A robot's link arm carries two cable conduits, 36 and 40 mm thick, in a channel along its curved outer side. The channel needs a lid.

- The channel's opening is 80 mm wide. The seat beside it bows outward along the arm, on a radius of about 3,370 mm, and is straight across.
- Eight M5 threads stand square to the seat in two rows 98 mm apart. Measured along the curve from the first pair, the pairs lie at 0, 264, 519 and 774 mm.
- The conduits enter below and leave above: cover no more than 30 mm beyond the end pairs.
- The arm swings at up to 110° a second. Conduits may press lightly on the inside.
- It is removed for cable inspection, in a dusty hall that is hosed down.
- 1,500 needed each year.

A lid over an 80 mm opening with light pressure behind it needs little thickness, so I use 1.9 mm DC01 steel sheet. It is 112 mm wide, which covers the opening and leaves 7 mm from each row of screws to the edge.

Along the arm it measures about 824 mm, ending 25 mm beyond the end screws so that both mouths stay open. Over that length the seat bows by 824² / (8 × 3,370) = 25 mm. A flat sheet would have to be pulled down by its screws and would press back on them, so the cover is rolled to the seat's radius after laser cutting. It has only this one curve, which plain rolls can make.

Eight 5.5 mm holes take M5 button-head screws. Powder coating protects it from hose water.

The part in build123d (millimetres):

```python
"""Cable cover, drawn in its place on the arm: z runs up the arm from the axis of its lower joint, -y points outward, and the first pair of screws is the lowest."""

from build123d import *

X, Y, Z = Vector(1, 0, 0), Vector(0, 1, 0), Vector(0, 0, 1)
CLEAR = {3: 3.4, 4: 4.5, 5: 5.5, 6: 6.6, 8: 9, 10: 11, 12: 13.5, 16: 17.5, 24: 25}
COVER_ARC = [(175, -278), (580, -356), (990, -384)]
COVER_W = 112
COVER_T = 1.9


def at(x, y, z, way=Z):
    """A work plane through a point, looking along way."""
    return Plane((x, y, z), x_dir=Y if abs(way.X) > 0.999 else X - way * way.X, z_dir=way)


def outline(points, radius=0):
    with BuildSketch(mode=Mode.PRIVATE) as sketch:
        turn = sum(a[0] * b[1] - a[1] * b[0] for a, b in zip(points, points[1:] + points[:1]))
        Polygon(*(points if turn > 0 else points[::-1]), align=None)
        if radius:
            fillet(sketch.vertices(), radius)
    return sketch.sketch


def turned(profile, plane=Plane.XY, mode=Mode.ADD, radius=0):
    """Revolves (r, z) corners about the plane's normal. A third number chamfers that corner; radius rounds all off the axis."""
    with BuildSketch(mode=Mode.PRIVATE) as sketch:
        add(outline(chamfered(profile)))
        if radius:
            fillet([v for v in sketch.vertices() if v.X > 0], radius)
    revolve(Plane(plane.origin, x_dir=plane.x_dir, z_dir=-plane.y_dir) * sketch.sketch, Axis(plane.origin, plane.z_dir), mode=mode, clean=False)


def chamfered(profile):
    points = []
    for before, corner, after in zip(profile[-1:] + profile[:-1], profile, profile[1:] + profile[:1]):
        here = Vector(corner[:2])
        spots = [here + (Vector(p[:2]) - here).normalized() * corner[2] for p in (before, after)] if len(corner) > 2 else [here]
        points += [(p.X, p.Y) for p in spots]
    return points


def tube(outer, inner, z0, z1, plane=Plane.XY, mode=Mode.ADD):
    turned([(inner / 2, z0), (outer / 2, z0), (outer / 2, z1), (inner / 2, z1)], plane, mode)


ALONG_LINK = Plane((0, 0, 0), x_dir=Z, z_dir=-X)
COVER_CURVE = Edge.make_three_point_arc(*COVER_ARC)
COVER_CENTRE = COVER_CURVE.arc_center
COVER_SCREWS = [(side * (COVER_W / 2 - 7), along) for side in (-1, 1) for along in (0.03, 0.35, 0.66, 0.97)]


def cover_screw_plane(x, along):
    p = COVER_CURVE.position_at(along)
    out = (p - COVER_CENTRE).normalized()
    return at(x, p.Y, p.X, Vector(0, out.Y, out.X))


def make_cable_cover():
    arc = [COVER_CURVE.position_at(u) for u in (0, 0.5, 1)]
    outer = [p + (p - COVER_CENTRE).normalized() * COVER_T for p in arc]
    with BuildPart() as part:
        with BuildSketch(ALONG_LINK):
            with BuildLine():
                ThreePointArc(*arc)
                Line(arc[2], outer[2])
                ThreePointArc(*outer)
                Line(outer[0], arc[0])
            make_face()
        extrude(amount=COVER_W / 2, both=True)
        for screw in COVER_SCREWS:
            tube(CLEAR[5], 0, -5, 5, cover_screw_plane(*screw), Mode.SUBTRACT)
    return part.part


result = make_cable_cover(*())
```
